- Four of these hang under a carriage floor. They carry two cam shafts and guide a 3.5 kg pipetting head that slides out by hand.
- Datum: shaft axis, mid-length; x points away from the head, z up.
- Floor: underside at z 8.5, M4 x 14 screws through its 6.35 mm at x 6, 7 mm to either side of mid-length.
- Shaft: 5.9 mm. In the rear blocks it carries an O-ring of 1.5 mm cord, which slides in with it.
- Head: side at x -9; flange 2.3 mm thick, edge at x 1.8. Released, the flange must rest with its underside at z 5.2.
- Rear blocks hold a press-in ball plunger, 4 x 5 mm with a 4.6 x 0.9 mm collar, at z -4.5, facing the head.
- Load on the shaft: (420 clamping + 500 piston drive + 34 weight) / 4 = about 240 N down.
- Wiped with 70 % ethanol.
- 1200 a year.

One shape serves all four corners. Screw holes and plunger seat lie symmetrically about mid-length, so a block turned half round fits the other side. The front pair simply leaves its plunger seat empty, which costs less than a second part.

The section is an L, 18.9 mm wide and 17.5 mm high. Its ledge lies 3.3 mm under the floor and catches the released flange. The inner face leaves 0.1 mm to the head's side and guides it. The shaft presses down on 6 mm of metal under its 6 mm bore. Both ends of the bore have a 0.5 mm chamfer, so the O-ring is not cut on entry.

The load tips the block about its outer edge, and each M4 screw holds 240 x 10 / 4 / 2 = 300 N.

The plunger's seat is 3.98 mm for a press fit, with a 4.8 mm counterbore that sinks the collar 0.1 mm below the guiding face. Milled aluminium 6061-T6, tumbled and anodised, suits the sliding and the ethanol.

The part in OpenSCAD (millimetres):

```openscad
// Clamp block. Carries the cam shaft, and on its ledge the flange of the head while this slides in.

$fn = 96;

DOWEL_PRESS = 0.02;
PITCH = 0.7;
FLOOR_T = 6.35;
HEAD_W = 132;
FLANGE_W = 153.6;
FLANGE_T = 2.3;
SEAT_GAP = 0.2;
HEAD_DROP = 0.8;
WAY_H = SEAT_GAP + FLANGE_T + HEAD_DROP;
CAM_X = 75;
CAM_DROP = 8.5;
SHAFT_D = 6;
CLAMP_L = 32;
CLAMP_H = 17.5;
CLAMP_OUT = 10;
GUIDE_X = HEAD_W / 2 + 0.1;
SHAFT_LEAD = 0.5;
DETENT_D = 4;
DETENT_L = 5;
COLLAR_D = 4.6;
COLLAR_T = 0.9;
DETENT_X = GUIDE_X + 0.1;
DETENT_DROP = 4.5;
SCREW_D = 4;
SCREW_L = 14;
eps = 0.01;

inner = GUIDE_X - CAM_X;
ledge = CAM_DROP - WAY_H;
web = FLANGE_W / 2 + 0.3 - CAM_X;

module bore(d, z0, z1) {
    translate([0, 0, z0]) cylinder(d = d, h = z1 - z0);
}

// Thread that runs two pitches past the screw, with the tap drill two more.
module tapped_hole(d, length, pitch) {
    bore(d, -length - 2 * pitch, 0);
    bore(d - pitch, -length - 4 * pitch, 0);
}

module body() {
    rotate([90, 0, 0])
        linear_extrude(CLAMP_L, center = true)
            polygon([
                [inner, CAM_DROP - CLAMP_H],
                [CLAMP_OUT, CAM_DROP - CLAMP_H],
                [CLAMP_OUT, CAM_DROP],
                [web, CAM_DROP],
                [web, ledge],
                [inner, ledge]
            ]);
}

module shaft_bore() {
    r = SHAFT_D / 2;
    end = CLAMP_L / 2;
    mouth = r + SHAFT_LEAD + eps;
    rotate([90, 0, 0])
        rotate_extrude()
            polygon([
                [0, -end - eps],
                [mouth, -end - eps],
                [r, -end + SHAFT_LEAD],  // leads the friction ring in
                [r, end - SHAFT_LEAD],
                [mouth, end + eps],
                [0, end + eps]
            ]);
}

difference() {
    body();
    shaft_bore();

    // Clamp screws
    for (y = [-7, 7])
        translate([6, y, CAM_DROP + FLOOR_T])
            tapped_hole(SCREW_D, SCREW_L, PITCH);

    // for the ball plunger; it stays empty in the front blocks
    translate([DETENT_X - CAM_X, 0, -DETENT_DROP])
        rotate([0, -90, 0]) {
            bore(DETENT_D - DOWEL_PRESS, -DETENT_L - 0.6, 0);
            bore(COLLAR_D + 0.2, -COLLAR_T, 1);
        }
}
```
